A plate is needed to join a servo to the drive housing of a belt slide, and to let the belt between their shafts be tensioned. Datum: the housing's shaft axis and the plate's outer face, where both housing and motor sit. In mm:

- Housing: spigot 37.94 across, 3 long; M4 threads on a 40 square.
- Motor: axis 63.08 ahead, sliding 3 back and 2 forward from there. Pilot 30 across, 2.5 long; four M4 screws on a 46 circle.
- Those screws end in a nut plate, 42 square and 6 thick, that lies 5 in from the outer face and must not turn. An M3 screw from the front end, 8 in, pulls it forward.
- Two end walls on the inner face: M3 screws at 28 behind and 91 ahead, ±26 up.

Belt load is 78 N, motor torque 0.95 N m. Keep within 33 above and below the axis. 1,000 a year.

The motor must slide straight along the belt, so its pilot runs in a slot 30.05 wide with straight sides; the belt's direction is then the only way it can go. Its flange, flat on the outer face, keeps its shaft square to the plate. The four screws pass through slots 4.5 wide with the same 5 mm of travel, and keep the motor from turning on its round pilot.

Behind them a pocket, 47.4 x 42.4, takes the nut plate with 0.2 mm above and below, which keeps it from turning. The pocket is 7 deep and leaves a 5 mm web for the screws to clamp, so the plate is 12 thick and the nut plate lies 1 mm under its inner face. In front of the pocket 8.7 mm of metal remains for the draw screw's head to bear on.

A 38 bore fits the housing's spigot and centres the plate on the shaft. The housing's and walls' screw heads are sunk.

Milled from 6061-T6 flat bar, 127 x 62: the pocket and the fitted bore rule out plain cut plate.

The model, in FreeCAD:

```python
"""Case plate. The housing's shaft axis is x = z = 0, with x ahead and z up; the outer face lies at y = 21, the inner face at y = 33."""

import FreeCAD as App
import Part
from FreeCAD import Vector

CLEAR = {3: 3.4, 4: 4.5, 5: 5.5}  # clearance holes
SINK = {3: 6, 4: 8, 5: 9.5}  # counterbores
EDGE = 0.4  # broken edges
LEAD_IN = 0.5
STAGE_SPAN = 63.08
HOUSING_FAR = 21
SPIGOT_D = 38
SQUARE = 40
CASE_FROM, CASE_TO, CASE_H, CASE_T, CASE_R, CASE_SINK = -32, 95, 62, 12, 1.5, 5
CASE_IN = HOUSING_FAR + CASE_T
CASE_WALL_T = 8
CASE_SCREW_Z = 26
CASE_SCREW_SINK = 3.5
CASE_WALL_XS = (CASE_FROM + CASE_WALL_T / 2, CASE_TO - CASE_WALL_T / 2)
MOTOR_SLACK, MOTOR_SPARE, PILOT_PLAY = 3, 2, 0.05  # travel inward to fit the belt and outward to take it up; play in the slot
MOTOR_WEB = 5  # of the case plate, between the motor and the nut plate
NUT_PLATE_W = 42
NUT_PLATE_T = 6
NUT_POCKET_W, NUT_POCKET_R = NUT_PLATE_W + 0.4, 5.5
MOTOR_TRAVEL = MOTOR_SLACK + MOTOR_SPARE
TRAVEL_X = STAGE_SPAN + (MOTOR_SPARE - MOTOR_SLACK) / 2  # middle of the slots and of the pocket
NUT_PLATE_Y = HOUSING_FAR + MOTOR_WEB
DRAW_Y = NUT_PLATE_Y + NUT_PLATE_T / 2
MOTOR_PILOT = 30
MOTOR_PCD = 46
X = Vector(1, 0, 0)
Y = Vector(0, 1, 0)
SIDES = (-1, 1)
SQUARE_HOLES = [(a * SQUARE / 2, b * SQUARE / 2) for a in SIDES for b in SIDES]
CASE_WALL_HOLES = [(0, s * CASE_SCREW_Z) for s in SIDES]
CASE_SCREWS = [(x, z) for x in CASE_WALL_XS for _, z in CASE_WALL_HOLES]
MOTOR_HOLES = [(a * MOTOR_PCD / 8**0.5, b * MOTOR_PCD / 8**0.5) for a in SIDES for b in SIDES]
MOTOR_SLOTS = [(TRAVEL_X + x, z) for x, z in MOTOR_HOLES]


def at_y(y, pattern):
    return [Vector(x, y, z) for x, z in pattern]


def drill(part, points, way, d, depth):
    return part.cut([Part.makeCylinder(d / 2, depth, point, way) for point in points])


def lead_in(part, points, way, d):
    return part.cut([Part.makeCone(d / 2 + LEAD_IN, d / 2, LEAD_IN, point, way) for point in points])


def rounded_block(x_from, x_to, h, r, y, depth):
    """A block from y toward -y, centred on z = 0, with its corners along y rounded."""
    block = Part.makeBox(x_to - x_from, depth, h, Vector(x_from, y - depth, -h / 2))
    corners = [e for e in block.Edges if e.BoundBox.YLength > depth / 2]
    return block.makeFillet(r, corners)


def slot(point, travel, d, depth):
    """A slot along x, centred on point, that runs toward -y."""
    a, r = travel / 2, d / 2
    low_left = point + Vector(-a, 0, -r)
    low_right = point + Vector(a, 0, -r)
    high_right = point + Vector(a, 0, r)
    high_left = point + Vector(-a, 0, r)
    wire = Part.Wire([
        Part.LineSegment(low_left, low_right).toShape(),
        Part.Arc(low_right, point + Vector(a + r, 0, 0), high_right).toShape(),
        Part.LineSegment(high_right, high_left).toShape(),
        Part.Arc(high_left, point + Vector(-a - r, 0, 0), low_left).toShape(),
    ])
    return Part.Face(wire).extrude(Vector(0, -depth, 0))


def break_edges(part):
    return part.makeChamfer(EDGE, [e for e in part.Edges if e.BoundBox.YLength < EDGE])


pilot = MOTOR_PILOT + PILOT_PLAY
plate = rounded_block(CASE_FROM, CASE_TO, CASE_H, CASE_R, CASE_IN, CASE_T)
plate = break_edges(plate)

plate = plate.cut(slot(Vector(TRAVEL_X, CASE_IN, 0), MOTOR_TRAVEL, pilot, CASE_T))
pilot_centre = Vector(TRAVEL_X, HOUSING_FAR, 0)
pilot_edges = [
    e for e in plate.Edges
    if abs(e.CenterOfMass.y - HOUSING_FAR) < 0.01
    and e.CenterOfMass.distanceToPoint(pilot_centre) < pilot / 2 + 1
]
plate = plate.makeChamfer(LEAD_IN, pilot_edges)

pocket_l = NUT_POCKET_W + MOTOR_TRAVEL
plate = plate.cut(rounded_block(TRAVEL_X - pocket_l / 2, TRAVEL_X + pocket_l / 2, NUT_POCKET_W, NUT_POCKET_R, CASE_IN, CASE_T - MOTOR_WEB))
plate = plate.cut([slot(point, MOTOR_TRAVEL, CLEAR[4], MOTOR_WEB) for point in at_y(NUT_PLATE_Y, MOTOR_SLOTS)])

plate = drill(plate, [Vector(CASE_TO, DRAW_Y, 0)], -X, CLEAR[3], CASE_TO - TRAVEL_X)
plate = drill(plate, [Vector(0, HOUSING_FAR, 0)], Y, SPIGOT_D, CASE_T)
plate = lead_in(plate, [Vector(0, HOUSING_FAR, 0)], Y, SPIGOT_D)
plate = drill(plate, at_y(CASE_IN, SQUARE_HOLES), -Y, CLEAR[4], CASE_T)
plate = drill(plate, at_y(CASE_IN, SQUARE_HOLES), -Y, SINK[4], CASE_SINK)
plate = drill(plate, at_y(HOUSING_FAR, CASE_SCREWS), Y, CLEAR[3], CASE_T)
plate = drill(plate, at_y(HOUSING_FAR, CASE_SCREWS), Y, SINK[3], CASE_SCREW_SINK)

result = plate
Part.show(result)
```
